A placing head drops parts that fail inspection, and they need somewhere to land. Parts are up to 50 mm square and 18 mm tall; most are tiny chips, down to 0.4 x 0.2 mm.

The box stands on a 4 mm steel shelf. Measure from the shelf's rear edge and its top. A nozzle rack takes everything more than 75 mm in front of that edge. Two M4 threads in the shelf, 60 mm apart, lie 32 mm in front of it, and 150 mm of width is free around them. The head passes over with its lowest point 31 mm above the shelf, so stay below 28. Chips must not get lost in gaps or bounce out easily. It is emptied in place and sees no load. 300 a year.

I make it an open tray from one piece of 2 mm stainless 304, laser-cut and bent up on four sides. It needs no paint for parts to chip.

Outside it is 110 x 64 and 22 high. That leaves 106 x 60 inside, enough for a 50 mm part to lie flat, and the rim stays 9 mm under the head. It ends flush with the shelf's rear edge and 11 mm short of the rack. A second 18 mm part that lands on the first would stand 2 + 18 + 18 = 38 mm above the shelf, 7 mm into the head's path. Lower parts and heaps of chips use up the room too. So the box must be emptied as soon as anything in it lies 8 mm deep or more, since the next part may be 18 mm tall: 2 + 8 + 18 = 28 mm. I ask the control's programmer to add up the heights of all dropped parts of 1 mm or more, and to stop the head for emptying once they reach 8 mm. Lower chips heap up slowly, but the operator still has to watch for them.

When the box is bent, its two end walls stop 0.2 mm short of the long ones. The smallest chips are only about 0.13 mm thick and could slip through these seams. Where the bends end, a hole up to 4 mm wide is left at each bottom corner, and small chips could slip out there too. Bending alone would thus miss the demand for no gaps. So all four corners are welded shut, right through the sheet and over their full height, bottom holes included, and ground flush outside and underneath. The model below shows the box with its corners closed. Two 4.5 mm holes in the floor take M4 x 6 button screws, whose low heads leave the floor nearly clear.

The part in build123d (millimetres):

```python
"""Reject box. Heights are above the floor: the shelf's top is at z = 897. Its rear edge is at y = 100, and y points to the rear."""

import math
from functools import cache
from build123d import *

UP = (0, 0, 1)
DOWN = (0, 0, -1)
CUT = Mode.SUBTRACT
SIDES = (-1, 1)
THREAD_PITCH = {2.5: 0.45, 3: 0.5, 4: 0.7, 5: 0.8, 6: 1, 8: 1.25, 30: 3.5}
CLEARANCE_D = {2.5: 2.9, 3: 3.4, 4: 4.5, 5: 5.5, 6: 6.6, 8: 9}
COUNTERBORE_D = {2.5: 5.5, 3: 6.5, 4: 8, 5: 10, 6: 11, 8: 15}
CAP = "ISO4762"
BUTTON = "ISO7380"
SUNK = "ISO10642"
SHEET, SEAM_GAP = 2, 0.2
HALF = 650
MOUTH_LEFT, MOUTH_RIGHT = -465, 325
MOUTH_X, MOUTH_HALF = (MOUTH_LEFT + MOUTH_RIGHT) / 2, (MOUTH_RIGHT - MOUTH_LEFT) / 2
POST_YS = (-354, 270)
POST_T = 8
POST_X = HALF - SHEET - POST_T
BRACKET_Y = 594
HINGE_Y = 354
TRAY_Z = 130
PARTING = 634
DECK = 640
SHOULDER, RIDGE, STOCK = 950, 985, 4
FEET = [(s * 583, y) for s in SIDES for y in (-610, 565)]
Y_FRONT = -293
Y_BUFFER_L = 40
Y_RAIL_W = 23
Y_RAIL_X = 552
Y_RAIL_MID = 77
Y_RAIL_L = 940
Y_NUT_Y = -62
Y_NUT_FLANGE = 10
Y_FIXED_Y = Y_FRONT + Y_NUT_Y - Y_NUT_FLANGE - Y_BUFFER_L - 8
Y_MOTOR_Y = Y_FIXED_Y - 92
FRONT_RAIL_Y = -300
BOARD_W = 250
RAIL_GAP = BOARD_W + 1
RAIL_T = 12
STAND_X = 420
STAND_T = 20
SADDLE_T = 35
SADDLE_Y = FRONT_RAIL_Y + RAIL_GAP + RAIL_T
STAND_YS = (FRONT_RAIL_Y - RAIL_T, SADDLE_Y + SADDLE_T)
TABLE_Y = -175
BANK_YS = (-375, 249)
BANK_CHEEK_X = 365
CAMERA_AT = (130, 119)
CHANGER_AT = (-220, 104)
CHANGER_Z = 897
FRAME_EARTH = Pos(372, -500, DECK)


def across(axis, at):
    """The sketch plane square to an axis: (y, z) for x, (x, z) for y, (x, y) for z."""
    return {"x": Plane.YZ.offset(at), "y": Plane.XZ.offset(-at), "z": Plane.XY.offset(at)}[axis]


def oblong(u0, u1, v0, v1, radius=0):
    return [(u0, v0, radius), (u1, v0, radius), (u1, v1, radius), (u0, v1, radius)]


def outline(plane, corners):
    """A sketch through corners (u, v) or (u, v, radius)."""
    with BuildSketch(plane) as sketch:
        Polygon(*[c[:2] for c in corners], align=None)
        for c in corners:
            if c[2:] and c[2]:
                fillet(sketch.vertices().sort_by_distance((*c[:2], 0))[0], c[2])
    return sketch.sketch


def revolved(profile, places):
    """A profile of (radius, z), revolved about the z axis of each place."""
    body = Solid.revolve(outline(Plane.XZ, profile).face(), 360, Axis.Z)
    return [body.moved(place) for place in places]


def aimed(starts, way):
    return [Plane(start, z_dir=way).location for start in starts]


def within(places, inner):
    return [place * each for place in places for each in inner]


class Bolts:
    """A set of like screws: their heads bear at seats, their shanks point along way, and the tapped piece begins grip further on."""

    def __init__(self, m, length, grip, way, seats, kind=CAP):
        self.m, self.length, self.grip, self.kind = m, length, grip, kind
        self.places = aimed(seats, -Vector(way))

    def at(self, places):
        twin = Bolts(self.m, self.length, self.grip, UP, [], self.kind)
        twin.places = within(places, self.places)
        return twin

    def ends(self):
        """Where the tapped piece begins: the seats of nuts."""
        return [place * Pos(0, 0, -self.grip) for place in self.places]

    def threads(self, depth):
        """The tapped holes that a bought unit has for them."""
        ends = [[(place * Pos(0, 0, -z)).position for z in (self.grip, self.grip + depth)] for place in self.places]
        return [thread(False, self.m, THREAD_PITCH[self.m], *pair) for pair in ends]


def thread(male, d, pitch, start, end):
    return {"male": male, "d": d, "pitch": pitch, "from": list(start), "to": list(end)}


def clearance(*sets, sink=0):
    """Clearance holes, counterbored sink deep, or countersunk."""
    holes = []
    for b in sets:
        r = CLEARANCE_D[b.m] / 2
        if b.kind == SUNK:
            mouth = [(r, r - 1.125 * b.m), (1.125 * b.m, 0), (0, 0)]
        elif sink:
            head = COUNTERBORE_D[b.m] / 2
            mouth = [(r, 0), (head, 0), (head, sink), (0, sink)]
        else:
            mouth = [(r, 0), (0, 0)]
        holes += revolved([(0, -b.grip), (r, -b.grip), *mouth], b.places)
    add(holes, mode=CUT)


def folded(t, inward, *faces):
    """Sheet metal, bent to a radius of t. Each face is given by its outside corners and hangs on an edge of an earlier one; inward is the first face's metal side."""
    faces = [[Vector(p) for p in face] for face in faces]
    normals, backs, folds = [Vector(inward).normalized()], [[0.0] * len(face) for face in faces], []

    def edge(face, k):
        turning = sum((p.cross(q) for p, q in zip(face, face[1:] + face[:1])), Vector()).normalized()
        along = (face[(k + 1) % len(face)] - face[k]).normalized()
        return face[k], along, turning.cross(along)

    def in_line(a, b):
        return a[1].cross(b[1]).length < 1e-6 and (b[0] - a[0]).cross(a[1]).length < 1e-4

    for c, child in enumerate(faces[1:], 1):
        p, i, j = next((p, i, j) for p in reversed(range(c)) for i in range(len(faces[p])) for j in range(len(child)) if in_line(edge(faces[p], i), edge(child, j)))
        out, on = -edge(faces[p], i)[2], edge(child, j)[2]
        angle, hinge = out.get_angle(on), out.cross(on).normalized()
        convex = on.dot(normals[p]) > 0
        normals.append(normals[p].rotate(Axis((0, 0, 0), hinge), angle))
        backs[p][i] = backs[c][j] = (2 * t if convex else t) * math.tan(math.radians(angle / 2))
        folds.append((p, i, c, j, angle, hinge, 2 * t if convex else -t))
    flats = []
    for face, back in zip(faces, backs):
        edges = [edge(face, k) for k in range(len(face))]
        flats.append([face[k] + edges[k - 1][1] * (back[k] / edges[k - 1][1].dot(edges[k][2])) + edges[k][1] * (back[k - 1] / edges[k][1].dot(edges[k - 1][2])) for k in range(len(face))])
    for flat, normal in zip(flats, normals):
        extrude(Face(Wire.make_polygon(flat)), amount=t, dir=normal)
    for p, i, c, j, angle, hinge, radius in folds:
        spans = [sorted((flat[n % len(flat)] - flats[p][i]).dot(hinge) for n in (k, k + 1)) for flat, k in ((flats[p], i), (flats[c], j))]
        a, b = (flats[p][i] + hinge * s for s in (max(s[0] for s in spans), min(s[1] for s in spans)))
        section = Face(Wire.make_polygon([a, b, b + normals[p] * t, a + normals[p] * t]))
        add(Solid.revolve(section, angle, Axis(a + normals[p] * radius, hinge)))


def lifted(axis, at, corners):
    """Corners (u, v) of a face square to an axis, as points in space."""
    return [across(axis, at).from_local_coords(c[:2]) for c in corners]


def strip(axis, start, end, path):
    """The faces of a sheet that follows a path of (u, v) and is wide along an axis."""
    return [[*lifted(axis, start, [a, b]), *lifted(axis, end, [b, a])] for a, b in zip(path, path[1:])]


def pan(t, axis, floor, rim, u0, u1, v0, v1):
    """A floor square to an axis, with four walls up to rim."""
    inset = t + SEAM_GAP
    walls = [((u0, v0), (u1, v0)), ((u0, v1), (u1, v1)), ((u0, v0 + inset), (u0, v1 - inset)), ((u1, v0 + inset), (u1, v1 - inset))]
    inward = across(axis, rim).origin - across(axis, floor).origin
    folded(t, inward, lifted(axis, floor, oblong(u0, u1, v0, v1)), *[strip(axis, floor, rim, wall)[0] for wall in walls])


def piece(entry):
    def mark(build):
        build = cache(build)
        build.title = build.__name__.removeprefix("make_").replace("_", " ").capitalize()
        build.entry = entry if "bought" in entry else {"folder": build.__name__.removeprefix("make_"), **entry}
        return build
    return mark


def made(material, finish, **more):
    return piece({"material": material, "finish": finish, **more})


TURNED = Rot(0, 0, 180)
STANDS = [Pos(s * STAND_X, y) * turn for y, turn in zip(STAND_YS, (Pos(), TURNED)) for s in SIDES]
TABLE = Pos(0, TABLE_Y)
BANKS = [Pos(MOUTH_X, BANK_YS[0]), Pos(MOUTH_X, BANK_YS[1]) * TURNED]
BANK_CHEEKS = [Pos(s * BANK_CHEEK_X, 0) for s in SIDES]
BANK_PLUGS = [Pos(x, -595, DECK) for x in (-273, -7)]
CAMERA, CHANGER = Pos(*CAMERA_AT, DECK), Pos(*CHANGER_AT)
HOODS = [Pos(MOUTH_X, -HINGE_Y), Pos(MOUTH_X, HINGE_Y) * TURNED]
PILLAR_BRACKETS = within(HOODS, [Pos(s * (MOUTH_HALF + SHEET), HINGE_Y - BRACKET_Y) * Rot(0, 0, 90 + 90 * s) for s in SIDES])
OVER_FRAME = HALF - SHEET
REJECT_BOLTS = Bolts(4, 6, SHEET, DOWN, [(x, 68, CHANGER_Z + SHEET) for x in (-40, 20)], BUTTON)


def flipped(side, x0, x1):
    return sorted((side * x0, side * x1))


def pad_limits(place, width, depth):
    x, y, _ = place.position
    return x - width / 2, x + width / 2, y - depth / 2, y + depth / 2


DECK_PADS = [pad_limits(place, *size) for places, size in ((within(within(BANKS, BANK_CHEEKS), [Pos(0, -56)]), (80, 196)), (within(STANDS, [Pos(0, -STAND_T / 2)]), (118, 34)), ([TABLE], (304, 64)),
                                                           (BANK_PLUGS, (86, 34)), ([CAMERA], (178, 118)), (within([CHANGER], [Pos(s * 168, 32) for s in SIDES]), (44, 144)), ([FRAME_EARTH], (30, 30)),
                                                           (within(PILLAR_BRACKETS, [Pos(15, 0)]), (48, 38))) for place in places]
RIDGE_FRONT = Y_RAIL_MID - Y_RAIL_L / 2 - 4
FRAME_SEATS = [("+Z", (x0 - 2, x1 + 2, y0 - 2, y1 + 2, DECK, DECK + STOCK)) for x0, x1, y0, y1 in DECK_PADS]
FRAME_SEATS += [("-Z", (x - 50, x + 50, y - 52, y + 52, TRAY_Z - STOCK, TRAY_Z)) for x, y in FEET]
for s, way in zip(SIDES, ("-X", "+X")):
    FRAME_SEATS += [("+Z", (*flipped(s, Y_RAIL_X - Y_RAIL_W / 2, Y_RAIL_X + 24), RIDGE_FRONT - 11, 570, RIDGE, RIDGE + STOCK))]
    FRAME_SEATS += [("+Z", (*flipped(s, 573, 638), Y_MOTOR_Y - 10, 570, SHOULDER, SHOULDER + STOCK)),
                    ("+Z", (*flipped(s, 515, 590), Y_MOTOR_Y - 8, RIDGE_FRONT - 2, SHOULDER, SHOULDER + STOCK)), (way, (*flipped(s, OVER_FRAME, OVER_FRAME + 5), -635, 635, 560, 640))]
    FRAME_SEATS += [(way, (*flipped(s, POST_X, POST_X + 8), y - 34, y + 34, PARTING, 935)) for y in POST_YS]


def tub(inset):
    """The box's outside as a full body, or one that lies so far inside it. The bends' radius runs along its bottom edges and is mitred at the corners."""
    floor = outline(Plane.XY.offset(CHANGER_Z + inset), oblong(-65 + inset, 45 - inset, 36 + inset, 100 - inset)).face()
    with BuildPart(mode=Mode.PRIVATE) as body:
        extrude(floor, amount=22 - inset, dir=UP)
        fillet(body.faces().sort_by(Axis.Z)[0].edges(), 2 * SHEET - inset)
    return body.part.solid()


@made("stainless steel 304", "stainless steel")
def make_reject_box():
    """Bent from one sheet; drawn with its four corners welded shut and ground flush."""
    with BuildPart() as box:
        add(tub(0))
        add(tub(SHEET), mode=CUT)
        clearance(REJECT_BOLTS)
    return box.part


result = make_reject_box()
```
